This gear sits on a small gearmotor's shaft and drives a planet gear, which a friction-dragged carrier swings in and out of mesh.

Datum: the gearhead's front face, measured along the shaft.

- Shaft: 3 mm, 2.5 mm over its flat, ending at 9.3 mm.
- The motor holder's wall reaches to 1.4 mm. Two screw heads stand out to 2.3 mm, 3.25 mm or more from the shaft's axis.
- Planet: 18 teeth, module 0.4, 25° pressure angle, from 9.7 to 12.1 mm. Its centre is 6.25 mm away, with 0.05 mm of play.
- Loose on the gear's far end, in order from 12.4 mm: a washer of 0.3 mm, the carrier of 0.5 mm, a second washer, and a wave spring 0.8 mm long when fitted. Washers and carrier have 4.1 mm bores; the washers are 6 mm across.
- An M2 × 4 screw with a 6 mm head clamps that stack and must seat on the gear.
- The gear enters through a 6.5 mm hole.
- Torque: up to 48 N mm, both ways.
- Five a year.

The centre distance fixes the teeth: 2 × 6.2 / 0.4 = 31, less 18, is 13. The tips are then 6 mm across and pass the 6.5 mm hole. At 48 N mm a tooth carries 48 / 2.6 = 18 N, which free-cutting brass bears easily. Brass also turns, hobs and taps cleanly.

The piece is 12.7 mm long. A plain 4 mm hub, 1.4 mm long, passes the screw heads. The teeth end at 12.4 mm, and their end face is the shoulder for the first washer. Behind it a 4 mm journal, 1.9 mm long, carries washers, carrier and spring. The clamping screw seats on the journal's end, so the journal's length sets the spring's load, not how hard the screw is tightened.

The 3 mm bore is reamed 7.7 mm deep, and the shaft's end stops on the step behind it. An M2 set screw bears on the flat through a tooth gap. Only 0.6 mm of wall is left there for thread, so retaining compound must share the torque.

The part in build123d (millimetres):

```python
"""Pinion. z runs along the shaft from the hub's end, which lies 1.6 mm in front of the gearhead's face.

MOTOR_FACE, PINION_X, GEAR_X and CARRIER_X count along the shaft from a point 15.5 mm in front of that face.
"""

from math import acos, cos, degrees, pi, radians, sin, tan
from build123d import *

LEAD_IN = 0.3
SIDE_PLAY = 0.2
MODULE = 0.4
PRESSURE_ANGLE = 25
BACKLASH = 0.04
PINION_TEETH = 13
MOTOR_FACE = -15.5
GEAR_X = -5.8
PLANET_W = 2.4
PLANET_HUB_L = 0.4
PINION_X, HUB_L, JOURNAL_D = -13.9, 1.4, 4  # a plain hub before the teeth, and a journal behind them
PINION_PILOT, PILOT_RUN = 2.6, 0.5  # the drilled hole runs on beyond the reamer
SET_SCREW_D = 2
SET_SCREW_AT = 3.7
CARRIER_T = 0.5
WASHER_T = 0.3
WAVE_L = 0.8
DRAG_SCREW_D = 2
SHAFT_D = 3
SHAFT_L = 9.3


def polar(r, angle):
    return Vector(r * cos(radians(angle)), r * sin(radians(angle)))


CARRIER_X = GEAR_X + PLANET_W + PLANET_HUB_L + SIDE_PLAY
PINION_L, JOURNAL_L = CARRIER_X - WASHER_T - PINION_X, CARRIER_T + 2 * WASHER_T + WAVE_L
PINION_BORE_L = MOTOR_FACE + SHAFT_L - PINION_X  # the shaft's end seats on the step at the end of the reamed bore
UP = (Align.CENTER, Align.CENTER, Align.MIN)


def bore(mouth, way, d, depth, lead_in=LEAD_IN):
    """Cuts a hole with a lead-in from the part that is being built."""
    with Locations(Plane(mouth, z_dir=way)):
        Cylinder(d / 2, depth, align=UP, mode=Mode.SUBTRACT)
        if lead_in:
            Cone(d / 2 + lead_in, d / 2, lead_in, align=UP, mode=Mode.SUBTRACT)


def tip_d(teeth):
    return MODULE * (teeth + 2)


def gear_outline(teeth, module=MODULE, backlash=BACKLASH):
    """Involute teeth, the first on +x."""
    pitch_r = module * teeth / 2
    base_r, root_r, tip_r = pitch_r * cos(radians(PRESSURE_ANGLE)), pitch_r - 1.25 * module, pitch_r + module
    involute = lambda r: tan(acos(min(base_r / r, 1))) - acos(min(base_r / r, 1))
    half = lambda r: degrees((pi * module - 2 * backlash) / 4 / pitch_r + involute(pitch_r) - involute(r))
    radii = [root_r + (tip_r - root_r) * k / 5 for k in range(6)]
    step = 360 / teeth
    with BuildSketch(mode=Mode.PRIVATE) as outline:
        with BuildLine():
            for at in (k * step for k in range(teeth)):
                Spline([polar(r, at - half(r)) for r in radii])
                RadiusArc(polar(tip_r, at - half(tip_r)), polar(tip_r, at + half(tip_r)), -tip_r)
                Spline([polar(r, at + half(r)) for r in reversed(radii)])
                RadiusArc(polar(root_r, at + half(root_r)), polar(root_r, at + step - half(root_r)), -root_r)
        make_face()
    return outline.sketch


with BuildPart() as pinion:
    Cylinder(JOURNAL_D / 2, PINION_L + JOURNAL_L, align=UP)
    chamfer(pinion.edges().sort_by(Axis.Z)[-1], LEAD_IN)
    with BuildSketch(Plane.XY.offset(HUB_L)):
        add(gear_outline(PINION_TEETH))
    extrude(amount=PINION_L - HUB_L)
    bore((0, 0, 0), (0, 0, 1), SHAFT_D, PINION_BORE_L, 0.2)
    bore((0, 0, PINION_BORE_L), (0, 0, 1), PINION_PILOT, PILOT_RUN, 0)
    with Locations((0, 0, PINION_BORE_L + PILOT_RUN)):  # the drill's point
        Cone(PINION_PILOT / 2, 0, 0.3 * PINION_PILOT, align=UP, mode=Mode.SUBTRACT)
    bore((0, 0, PINION_L + JOURNAL_L), (0, 0, -1), DRAG_SCREW_D, PINION_L, 0.1)
    bore((0, 0, SET_SCREW_AT), (-1, 0, 0), SET_SCREW_D, tip_d(PINION_TEETH), 0)  # in a tooth gap

result = pinion.part
```
